An upright sheet-metal plate carries the electrical units in a robot station's cabinet. It is held along its bottom and one side; the far upper corner is free and would shake when the station is rolled. This post holds that corner. 150 are needed a year.

Datum: the top of a steel foot plate, 140 x 44 mm, on which the post stands.

- The electrical plate is 2 mm thick and its top edge is 672 mm above the datum.
- It has two 5.5 mm holes, 28 mm apart on a level line, 647 mm above the datum. They are reached from the plate's front only.
- Behind the plate there are 76 mm to the cabinet wall.
- Plate and units weigh about 20 kg. Take a 1 g jolt, 200 N, square to the plate at the holes.

With no access from behind, the threads must be in the post itself. I use S235 rectangular tube, 70 x 30 x 4 mm, sawn to 672 mm so that it ends level with the plate. The 70 mm face lies against the plate and gives the two holes room; the 30 mm depth leaves 46 mm free to the wall.

The 4 mm wall is there for the threads: M4 gets more than five turns, with no nuts to hold. Both holes are drilled and tapped through that one wall.

The jolt bends the tube across its thin side. At the foot, 200 N x 647 mm over 6.6 cm³ gives 20 MPa, and the holes move by about 0.9 mm. That is stiff enough for a corner that only has to stop shaking. The lower end is cut square and welded to the foot plate.

CAD program (CadQuery, mm):

```python
"""Plate post. Carries the free corner of the electrical plate."""

import cadquery as cq

DECK_Z = 250
FRAME_R = 5
PANEL_TOP = 930
PANEL_TIES = (420, 905)
PANEL_POST_HOLES = (-14, 14)
POST = 30
POST_W = 70
POST_FOOT = (44, 140, 8)


def box_section(w, h, wall, r):
    return (
        cq.Sketch()
        .rect(w, h)
        .vertices()
        .fillet(r)
        .reset()
        .face(cq.Sketch().rect(w - 2 * wall, h - 2 * wall).vertices().fillet(r - wall), mode="s")
    )


POST_Z = DECK_Z + POST_FOOT[2]
POST_WALL = 4


def plate_post_holes():
    d, out = 4, 0.5
    return (
        cq.Workplane("YZ", origin=(POST / 2, 0, PANEL_TIES[1] - POST_Z))
        .pushPoints([(y, 0) for y in PANEL_POST_HOLES])
        .circle(d / 2)
        .extrude(-(POST_WALL + out))
    )


top = PANEL_TOP
holes = plate_post_holes()

result = (
    cq.Workplane("XY")
    .placeSketch(box_section(POST, POST_W, POST_WALL, FRAME_R))
    .extrude(top - POST_Z)
    .cut(holes)
)
```
